On a robot arm that works in dusty rooms and gets splashed, a cover must close six screw holes round a joint and come off by hand for service. The holes lie in a recess with a floor 83.6 mm across, 10.5 mm wide and 0.7 mm deep, or 1.2 mm deep on one joint in three; measured from its open end, their centres are at 5.45 mm and their mouths are 9.5 mm across, with the screw heads sunk below the floor. No load acts on it apart from occasional touch and oily hands, and 600 are used each year.

A stretched rubber band needs no fastening of its own and closes all six holes at once. NBR stands oil from hands and grease. The ring is a plain length of tube, so it is cut from tube, made to order on a mandrel, and needs no mould.

The bore is 81.0 mm, 2.6 mm less than the recess floor, so the ring grips by its own stretch of 3.2%. It is cut 10.5 mm wide, because that stretch narrows it to 10.3 mm, which leaves 0.2 mm in the recess. The hole mouths run from 0.7 to 10.2 mm from the open end, so there is only a narrow land beside them and the ring has to fill nearly the full width.

The bore of rubber tube this size varies by about 1 mm either way, so a ring can come out at 82 mm, and is then still stretched by 2%. With a bore of 83 mm it could come out at 84 mm, lie loose on the 83.6 mm floor and let dust and splashes into the holes.

The wall is 1.2 mm. In a recess 0.7 mm deep it stands 0.5 mm proud, enough for a fingertip to catch and roll it off. In the 1.2 mm recess it lies flush and is harder to start.

CAD program (build123d, mm):

```python
"""Large seam ring."""

import math
from dataclasses import dataclass
from build123d import *

UP = (Align.CENTER, Align.CENTER, Align.MIN)


def polar(radius, angle):
    return (radius * math.cos(math.radians(angle)), radius * math.sin(math.radians(angle)))


def circle_of(radius, count, start=0):
    return [polar(radius, start + 360 * k / count) for k in range(count)]


SHOULDER_OFFSET = 119.8
SEAM_GAP = 0.5
RING_WALL, RING_STRETCH = 1.2, 1.3  # the seam ring is stretched over the lip, by more than its tube's bore varies


@dataclass(frozen=True)
class Size:
    """One of the three joint modules. z runs from the output face to the cap, the branch points along +x."""

    name: str
    mouth: float  # radius of the barrel at the output face
    barrel: float  # and at the cap
    branch: float  # radius of the branch
    branch_z: float
    branch_face: float
    blend: float
    rim: float  # height of the slanted cap seat on the axis
    slant: float
    top: float
    crown: float  # edge radius of the cap
    spigot: float  # diameter of the seam's pilot
    band: float  # width of the recess for the seam ring
    seam_screw: tuple
    collar: float  # diameter of the output flange
    reducer: float  # diameter
    reducer_bolts: int
    seat: float  # where the reducer bears on the bulkhead
    flange_screw: tuple  # thread, length, radius of the circle
    bearing: tuple  # front motor bearing: number, bore, outside, width
    motor: tuple  # stator outside, stator bore, rotor bore, stack length
    deck: float  # face that takes the motor plate
    post_angle: float
    rated: float
    peak: float
    speed: float

    @property
    def room(self):
        return self.barrel - CAST_WALL

    @property
    def partition(self):
        """Where the branch's hollow ends; the elbow's opens into the room."""
        return self.barrel + 0.2 if self.mouth == self.barrel else self.room - 0.6

    @property
    def wave_seat(self):
        return self.bearing[1] - 1.5

    @property
    def lip(self):
        return self.branch - 0.7

    @property
    def seam_screw_z(self):
        return -self.band / 2 - 0.2

    @property
    def posts(self):
        return [polar(self.room - 4.5, angle) for angle in (self.post_angle, 180, -self.post_angle)]

    @property
    def reducer_screws(self):
        return circle_of(self.reducer_dowel[0], self.reducer_bolts, 180 / self.reducer_bolts)

    @property
    def reducer_dowel(self):
        return (self.reducer / 2 - 3, 0)

    @property
    def tube_foot(self):
        return TUBE_SHOULDER - SEAM_GAP - self.band

    @property
    def tie_post(self):
        return (self.room - 5.5, NOTCHES["branch"][1] / 2 + TIE_ROOM / 2)

    @property
    def flange_screws(self):
        return circle_of(self.flange_screw[2], 6)

    @property
    def flange_dowel(self):
        return polar(self.flange_screw[2] + 2, 30)

    @property
    def spline(self):
        return self.reducer / 2 - 9.5

    @property
    def bearing_z(self):
        return self.seat + RETAINER_PLAY + RETAINER

    @property
    def bearing_top(self):
        return self.bearing_z + self.bearing[3]

    @property
    def passage(self):
        """Diameter inside the front bearing's shoulder and retainer."""
        return self.bearing[2] - 2 * BEARING_LIP

    @property
    def retainer(self):
        return self.bearing[2] + 2 * RETAINER_RIM

    @property
    def retainer_screws(self):
        return circle_of((self.bearing[2] + RETAINER_RIM) / 2, 4, 45)

    @property
    def bulkhead(self):
        return self.bearing_top + BEARING_LIP

    @property
    def stack_z(self):
        return self.bearing_top + 1.8 + END_WINDING

    @property
    def register(self):
        """The bore that centres the motor plate."""
        return self.motor[0] + 3


LARGE = Size("Large", mouth=43.5, barrel=43.5, branch=42.5, branch_z=56.5, branch_face=SHOULDER_OFFSET - 57, blend=5,
             rim=92.5, slant=12, top=110, crown=10, spigot=73, band=10.5, seam_screw=(4, 12), collar=77,
             reducer=70, reducer_bolts=12, seat=32, flange_screw=(5, 12, 17), bearing=(6804, 20, 32, 7), motor=(60, 36, 25, 20), deck=69,
             post_angle=60, rated=40, peak=56, speed=180)
CAST_WALL = 3.5
END_WINDING = 3
TUBE_SHOULDER = 2
BEARING_LIP, RETAINER, RETAINER_RIM, RETAINER_PLAY = 1.25, 1.5, 6, 0.2  # the retainer lies so far from its recess's wall and from the reducer
NOTCHES = {"branch": (0, 9), "motor": (-90, 9), "brake": (145, 6)}  # wire ways at the rim: angle, width
TIE_ROOM = 5.4
size = LARGE
inside = 2 * (size.lip - RING_STRETCH)
outside = 2 * (size.lip - RING_STRETCH + RING_WALL)
length = size.band  # the stretch narrows it by 0.2

with BuildPart() as ring:
    Cylinder(outside / 2, length, align=UP)
    Hole(inside / 2)

result = ring.part
```
